Near the top of a parasol mast, a 3 mm rope comes up the inside of a track and has to turn back down to the carriage that it lifts. This part holds the sheave that turns it.

Datum: the track's flat back wall and the centreline of its open front slot. The rope rises 32 mm to the left of the centreline and descends 5 mm to the right, both 15 mm in front of the back wall. The sheave is 40 mm in diameter and 14 wide, with an 18.5 mm rope radius, and turns on a 14 x 30 mm pin. The back wall is 6 mm aluminium and can be tapped. The track is 49 mm deep, and tools only get in through the slot, which is 36 mm wide.

Rope tension reaches 2 kN in a gust, so the sheave pulls down with 4 kN. Rain gets in. 600 a year.

The two rope lines put the sheave's centre 13.5 mm left of the slot's centreline, with its pin pointing out of the wall. A piece of 30 mm square 6061-T6 bar, 84 long, holds it. It is slotted, drilled in a jig, reamed for the pin and anodised.

The window is cut from side to side, 14.6 mm wide for the 14 mm sheave and 56 long. The sheave stands out 5 mm on each side, so both ropes run past the block and not through it. Walls of 7.7 mm remain before and behind. The pin is pressed through both, and 4 kN bears on them with 4,000 / (2 x 14 x 7.7) = 19 MPa.

Two M6 screws go through the solid ends into the wall. They sit 5 mm off the block's middle, toward the slot: on the middle, a 10.5 mm head would reach 18.75 mm from the centreline, behind the slot's edge at 18.

The part in FreeCAD (millimetres):

```python
"""Sheave block. The origin is on the sheave's axis at the track's back wall, 13.5 left of the slot's centreline; x points out of the wall, y to the right and z up."""

import FreeCAD as App
import Part
from FreeCAD import Vector

TIGHT = 0.03  # interference of the press fits in metal
SHEAVE_BLOCK = (30, 30, 84)
BLOCK_WINDOW = 56
BLOCK_SCREWS = [(5, 35), (5, -35)]
PIN = 14
SHEAVE_SLOT = 14.6

length, width, height = SHEAVE_BLOCK
block = Part.makeBox(length, width, height, Vector(0, -width / 2, -height / 2))

x = length / 2
y = -width / 2
r = SHEAVE_SLOT / 2
z = BLOCK_WINDOW / 2 - r
window = Part.Wire([
    Part.LineSegment(Vector(x + r, y, -z), Vector(x + r, y, z)).toShape(),
    Part.Arc(Vector(x + r, y, z), Vector(x, y, z + r), Vector(x - r, y, z)).toShape(),
    Part.LineSegment(Vector(x - r, y, z), Vector(x - r, y, -z)).toShape(),
    Part.Arc(Vector(x - r, y, -z), Vector(x, y, -z - r), Vector(x + r, y, -z)).toShape(),
])
slot = Part.Face(window).extrude(Vector(0, width, 0))

pin = Part.makeCylinder((PIN - TIGHT) / 2, length, Vector(0, 0, 0), Vector(1, 0, 0))
screws = [
    Part.makeCylinder(6.6 / 2, length, Vector(0, sy, sz), Vector(1, 0, 0))
    for sy, sz in BLOCK_SCREWS
]

result = block.cut(slot)
for hole in [pin] + screws:
    result = result.cut(hole)

Part.show(result)
```
